Two batteries must stay in their tray while a mower climbs 45 degree banks and hits bumps.

- Each battery is 181 × 77 × 167 mm high and weighs 6.2 kg. They stand with their long sides together. The datum is the middle of the joint between them, at their tops.
- Two M6 threaded rods rise from the floor on the line of the joint, 102 mm to each side of the datum. Nuts on them pull the part down.
- The terminals are 12 mm across and stand 62.5 mm from the joint, two on each battery, 75 mm to each side of the datum along it. Nothing metallic may come within 30 mm of them.
- A 3 g bump lifts both batteries with 365 N.
- The box is dry, but battery vapour is possible.
- Crews remove it to change batteries.
- 300 a year.

The rods stand on the line of the joint, so one flat bar along it holds both batteries. At 30 mm wide it rests on 14.5 mm of each, inside its broken edges, and stays over 40 mm from the terminals.

In a bump the batteries push up along 181 mm, while the rods hold at 204 mm. The middle of the bar bends with 182.5 × (102 - 45) = 10.4 N m. At 5 mm thick that is 84 MPa in S235. A 3 mm bar would reach 230 MPa, at the yield stress.

The bar is 226 mm long, which leaves 11 mm beyond each rod. Its 6.6 mm holes, 6.44 mm once coated, slip over the M6 rods, so it lifts off once two nuts are undone. The corners have a 5 mm radius, to spare hands and battery cases. It is laser-cut in one pass.

Zinc plating will not do as its finish. These are lead-acid batteries, and the acid in their vapour eats zinc. Bare metal 226 mm long can also bridge the two terminals of a battery, 150 mm apart, as crews lift the bar off, and the spark can light the gas. So the bar is powder-coated all over, about 0.08 mm thick, and all its edges are broken by 0.5 mm, as the coat would be thin on sharp ones. As a coat can chip, and the nuts rub it at the holes, crews must also put insulating caps on all four terminals before they undo the nuts, and on those of the new batteries before the bar goes back. Four loose rubber caps, each to cover a 12 mm terminal and its cable lug, are asked of the designer of the battery wiring.

CAD program (build123d, mm):

```python
"""Battery clamp."""

from build123d import *

CLEAR = {3: 3.4, 4: 4.5, 5: 5.5, 6: 6.6, 8: 9, 10: 11, 12: 13}  # clearance holes
CLAMP_BAR, CLAMP_BOLTS = (226, 30, 5), 204
COAT_EDGE = 0.5  # broken off all edges for the powder coat, which is not drawn
SIDES = (1, -1)  # right, left


def holes(points, diameter, plane=Plane.XY):
    """Through holes, square to the plane."""
    with Locations(*[plane.location * Pos(*p) for p in points]):
        Cylinder(diameter / 2, 2000, mode=Mode.SUBTRACT)


def block(length, width, z0, z1, p=(0, 0), radius=0, plane=Plane.XY, mode=Mode.ADD):
    with BuildSketch(plane.offset(z0)) as sketch:
        with Locations(p):
            RectangleRounded(length, width, radius) if radius else Rectangle(length, width)
    extrude(sketch.sketch, amount=z1 - z0, dir=plane.z_dir, mode=mode)


with BuildPart() as part:
    block(*CLAMP_BAR[:2], 0, CLAMP_BAR[2], radius=5)
    holes([(u * CLAMP_BOLTS / 2, 0) for u in SIDES], CLEAR[6])
    chamfer(part.edges().group_by(Axis.Z)[-1] + part.edges().group_by(Axis.Z)[0], COAT_EDGE)

result = part.part
```
